In a lockable ball joint, one side screw must clamp the ball. This part turns the screw's sideways push into a lift. The datum is the ball's centre; depths run down the well's axis.

1. Ball: 12 mm, hardened steel, held from above by a ring.
2. Well: 8 mm in diameter, from 5.1 to 12 mm deep, ending in a drill's point.
3. Screw: M5 with a 90 degree cone point and a 1 mm nose, square to the well, 8 mm deep.
4. Tightening by hand with a spanner must lock the ball; loosening must free it.
5. The joint carries up to 25 N. The clamping force, not this weight, loads the part.
6. Four joints per set, 80 parts a year, wiped down with the stand.

The screw's cone needs a slope to climb on, so the pad has a 90 degree countersink in its side, 5 mm wide. Its centre lies 8.7 mm deep when clamped, 0.7 mm below the screw's axis. The cone therefore bears on the upper flank and lifts the pad, with that 0.7 mm in reserve for tolerances.

The top is a 118 degree cone. It touches the ball on a ring 6.2 mm across, and it is simpler to turn than a spherical cup. The pad is 7.9 mm in diameter and slides in the well. It is 6.8 mm tall and can drop about 0.5 mm into the drill's point when released.

Both contacts are narrow lines under the full clamping force. Soft steel would dent and the pad would stop sliding back. It is turned from 420 stainless, countersunk on the mill, then hardened to 45 HRC and passivated.

CAD program (FreeCAD, mm):

```python
"""Ball pad. Slides in the well and bears on the ball all round."""

import math
import FreeCAD as App
import Part
from FreeCAD import Vector

X = Vector(1, 0, 0)
Z = Vector(0, 0, 1)
LEAD_IN = 0.3  # chamfer round the pad's foot
BALL_D = 12
PAD_D, PAD_Z, PAD_SEAT = 7.9, (-11.7, -4.9), 118  # the pad presses the ball against the ring
RAMP_D = 5
RAMP_Z = -8.7
OVERCUT = 1  # the ramp's cone starts this far outside the pad


def section(points):
    """Half the section of a round piece, from (diameter, z) corners."""
    # drawn on the -x side, so the seam stays clear of the ramp
    corners = [Vector(-d / 2, 0, z) for d, z in points]
    return Part.Face(Part.makePolygon(corners + corners[:1]))


PAD_APEX = -BALL_D / 2 / math.sin(math.radians(PAD_SEAT / 2))
PAD_MOUTH = 2 * (PAD_Z[1] - PAD_APEX) * math.tan(math.radians(PAD_SEAT / 2))

(foot, top), c = PAD_Z, LEAD_IN
part = section([(0, foot), (PAD_D - 2 * c, foot), (PAD_D, foot + c), (PAD_D, top), (PAD_MOUTH, top), (0, PAD_APEX)]).revolve(Vector(0, 0, 0), Z, 360)
ramp = Part.makeCone(RAMP_D / 2 + OVERCUT, 0, RAMP_D / 2 + OVERCUT, Vector(PAD_D / 2 + OVERCUT, 0, RAMP_Z), -X)

result = part.cut(ramp)
Part.show(result)
```
